A rover's wheel motor lies on the axle line and sticks out on the wheel's inner side, where stones and wet sand hit it, so its end needs a cover. Counted along the axis from the gearbox's mounting face, a fixed metal sleeve of 52 mm diameter ends at 42 mm, the motor's fixed flange (43 mm across, two opposite M3 threads at 48) runs from 43 to 57, a 42.8 mm rotor spins from 58 to 75, and a brake ends at 88. The wheel's leg slopes away above, its underside 34 mm over the axis where the sleeve ends; a 4 mm cable leaves toward that leg at 52 mm, a quarter turn from the threads, and eight covers are needed a year.

Grit is the main enemy here, so this is a cup with a closed end and a single opening for the cable, a slot 6 mm wide. It has no vents; the metal sleeve has to carry off much of the motor's heat.

The cup starts 0.5 mm from the sleeve and has the same 52 mm diameter, so no ledge collects sand and the leg stays 7 mm clear. A 43.4 mm bore centres it on the fixed flange, where two M3 screws with sunk heads hold it. Toward the motor's end the bore opens to 45.4 mm, 1.3 mm clear of the rotor all round. The outside drops to 48 mm, and the end wall is 1.6 mm thick.

The slot runs out through the mouth, so that the cup slides on past the cable. A plain hole would leave a closed ring 6.5 mm long at the mouth, which would have to pass the 4 mm cable with only 0.2 mm of room over the flange. The cup doesn't keep grit out by itself: fine sand and water pass the 1 mm left on each side of the cable, the 7.5 mm of open slot between the cable and the mouth, and the 0.5 mm gap at the sleeve, and creep along the flange to the rotor. So once the cup is screwed on, the whole slot round the cable and the whole gap are filled with neutral-cure silicone. It has to be cut before the cup comes off, and laid afresh afterwards.

PA12 is tough enough for flying stones. Sintering makes the stepped bore and the cross holes without tools.

CAD program (OpenSCAD, mm):

```openscad
// Drive cap.

$fn = 180;

EDGE = 1;  // chamfers on turned edges
LEAD_IN = 0.6;  // chamfer at the seat
CLEAR_3 = 3.4;
GEARMOTOR_LENGTH = 88;
MOTOR_FLANGE = 43;
CAP_SCREW_Z = 48;
CAP_PORT_Z = 52;
CAP_COLLAR = 52;
CAP_COLLAR_TOP = 57;
CAP_OUTSIDE = 48;
// a cap seats on the motor's flange and stands this far off its outer rotor
ROTOR = 42.8;
ROTOR_ROOM = 1.3;
SLEEVE_CUP = 42;

eps = 0.005;
start = SLEEVE_CUP + 0.5;
top = GEARMOTOR_LENGTH + 3;
step = CAP_COLLAR_TOP - 2;
ceiling = GEARMOTOR_LENGTH + 1.4;

// Covers a flat motor from start.
module motor_cap() {
    collar = CAP_COLLAR / 2;
    outside = CAP_OUTSIDE / 2;
    seat = (MOTOR_FLANGE + 0.4) / 2;
    room = ROTOR / 2 + ROTOR_ROOM;

    rotate_extrude()
        polygon([
            // outside
            [seat + LEAD_IN, start],
            [collar - EDGE, start],
            [collar, start + EDGE],
            [collar, CAP_COLLAR_TOP],
            [outside, CAP_COLLAR_TOP],
            [outside, top - EDGE],
            [outside - EDGE, top],
            [0, top],
            // motor room
            [0, ceiling],
            [room, ceiling],
            [room, step],
            [seat, step],
            [seat, start + LEAD_IN]
        ]);
}

// Two screws go into the motor's flange.
module screw_holes() {
    for (a = [0, 180])
        translate([0, 0, CAP_SCREW_Z])
            rotate([-90, 0, a]) {
                cylinder(d = CLEAR_3, h = CAP_COLLAR);
                translate([0, 0, 24])
                    cylinder(d = 7, h = 3);
            }
}

// open to the mouth, so that the cap slides on past the cable; filled with silicone once it is on
module cable_port() {
    hull()
        for (z = [0, CAP_PORT_Z])
            translate([0, 0, z])
                rotate([0, 90, 0])
                    cylinder(r = 3 + eps, h = CAP_COLLAR);  // eps opens the ledge at step, which the port's crown touches
}

difference() {
    motor_cap();
    screw_holes();
    cable_port();
}
```
